On a diesel generator set, the site's fuel feed and return lines meet the engine's hoses at two bulkhead unions, M14 x 1.5, with hexagons and nuts 24 mm across corners. This part holds both unions above the frame's side rail, with room for a spanner on each. The rail's top is a flat steel flange; measured inward from its outer edge, only the first 13 mm are free at one of the places, because a battery tray stands behind. A fitter may pull on a hose with 300 N square to the part. Three stand along this one rail, one of them with the unions in it and two free, in a plant room with diesel and oil about: 600 a year.

A strip 13 mm wide leaves no place for a bolted foot, so this is a flat plate that stands on edge and is welded to the flange. At 4 mm thick it can keep 4 or 5 mm clear on both sides. S235 welds well, and the laser cuts outline and holes together.

The pull of 300 N at the upper union, 62 mm up, bends the foot of the plate with 18.6 N m. Over its width of 84 that is 18,600 / (84 × 4² / 6) = 83 MPa, well under the steel's 235.

The unions' holes are 14.5, at heights of 28 and 62 and 24 apart sideways. Set on a slant like this, their centres are 41.6 apart, which leaves about 17 between the nuts' corners for a spanner. The lower nut clears the flange by 16. A third hole of 14 lies near the top, and the plate ends at 115 with its upper corners rounded.

CAD program (build123d, mm):

```python
"""Rail tab."""

from math import acos, sin, tan
from build123d import *

TRAY_T = 4
TAB_HOLES = ((14, 28), (-10, 62))
ADD = Mode.ADD


def bent_line(points, radii, closed=False):
    """Straights through the points, with a tangent arc at each corner that has a radius."""
    points, corners, edges = [Vector(p) for p in points], [], []
    for k, (corner, radius) in enumerate(zip(points, radii)):
        if radius and (closed or 0 < k < len(points) - 1):
            back, on = (points[k - 1] - corner).normalized(), (points[(k + 1) % len(points)] - corner).normalized()
            half = acos(back.dot(on)) / 2
            corners.append((corner + back * (radius / tan(half)), corner + (back + on).normalized() * (radius / sin(half) - radius), corner + on * (radius / tan(half))))
        else:
            corners.append((corner,))
    for k, corner in enumerate(corners):
        if len(corner) == 3:
            edges.append(Edge.make_three_point_arc(*corner))
        following = corners[(k + 1) % len(corners)][0]
        if (closed or k < len(corners) - 1) and (following - corner[-1]).length > 1e-6:
            edges.append(Edge.make_line(corner[-1], following))
    return Wire(edges)


def outline(corners, radius=0):
    """A closed outline through corners (u, v) or (u, v, radius)."""
    return bent_line([c[:2] for c in corners], [c[2] if len(c) > 2 else radius for c in corners], closed=True)


def circle(d, u=0, v=0):
    return Wire.make_circle(d / 2, Plane(origin=(u, v, 0)))


def prism(axis, shape, start, end, mode=ADD, holes=()):
    """Extrudes an outline along X (drawn in y, z), Y (x, z) or Z (x, y)."""
    plane, way = {"X": (Plane.YZ, Vector(1, 0, 0)), "Y": (Plane.XZ, Vector(0, 1, 0)), "Z": (Plane.XY, Vector(0, 0, 1))}[axis]
    sketch = Face(shape if isinstance(shape, Wire) else outline(shape), list(holes))
    add(Solid.extrude(Pos(way * start) * plane.location * sketch, way * (end - start)), mode=mode)


with BuildPart() as tab:
    prism("Y", [(-42, 0), (42, 0), (42, 115, 5), (-42, 115, 5)], -TRAY_T, 0, holes=[circle(14, -22, 97), *[circle(14.5, *at) for at in TAB_HOLES]])

result = tab.part
```
